Room air enters the right side of a laboratory oven through a round opening at hand height, and this part is its visible cover, 600 a year. Behind it lies a cup with a 178 mm flange, a 148 mm bore and a depth of 16 mm; four 4.2 mm tapping screws with 8 mm heads, a quarter turn apart on a radius of 82 mm, pass through cover and flange into the side panel. A 7 mm hole in the cup's floor sets the flow, about 0.9 m³/h, and keeps fingers out of the oven, so the cover must only let air through without throttling it, and have no sharp edges for people who wipe it.

The cup's hole does the metering and the guarding, so this cover can be open and simple: a flat disc of 1.5 mm stainless steel 304, 178 mm across like the flange it hides. It is laser-cut, then tumbled to take the burrs off the edges that hands and cloths touch. Bare 304 needs no paint.

Eight teardrop slots radiate from the centre. Each widens from a 1 mm to a 9.5 mm end radius, so the webs between them stay at least 7 mm wide even near the middle, where the slots crowd together. Together they open about 5280 mm², against 38 mm² for the 7 mm hole, so they add no noticeable resistance.

The slots end at a radius of 70 mm, 4 mm inside the cup's wall. That also leaves 8 mm of flat metal between a slot and a screw's head. The four screw holes are 4.5 mm.

CAD program (OpenSCAD, mm):

```openscad
// Vent plate.

$fn = 96;

PLATE = 1.5;
CLEAR_4 = 4.5;  // ISO 273, medium
VENT_D = 178;
VENT_SLOTS = 8;
VENT_SCREW_R = 82;
VENT_SCREW_COUNT = 4;
// teardrop ends: [distance from the centre, radius]
DROP_TIP = [12, 1];
DROP_HEAD = [60.5, 9.5];

// Places n copies around the centre, at radius r.
module ring(r, n) {
    for (k = [0 : n - 1])
        rotate(360 * k / n)
            translate([r, 0])
                children();
}

// Two circles of those radii and the tangents between them.
module teardrop(tip, head) {
    hull()
        for (end = [tip, head])
            translate([end[0], 0])
                circle(r = end[1]);
}

linear_extrude(height = PLATE)
    difference() {
        circle(d = VENT_D, $fn = 360);
        ring(0, VENT_SLOTS)
            teardrop(DROP_TIP, DROP_HEAD);
        ring(VENT_SCREW_R, VENT_SCREW_COUNT)
            circle(d = CLEAR_4);
    }
```
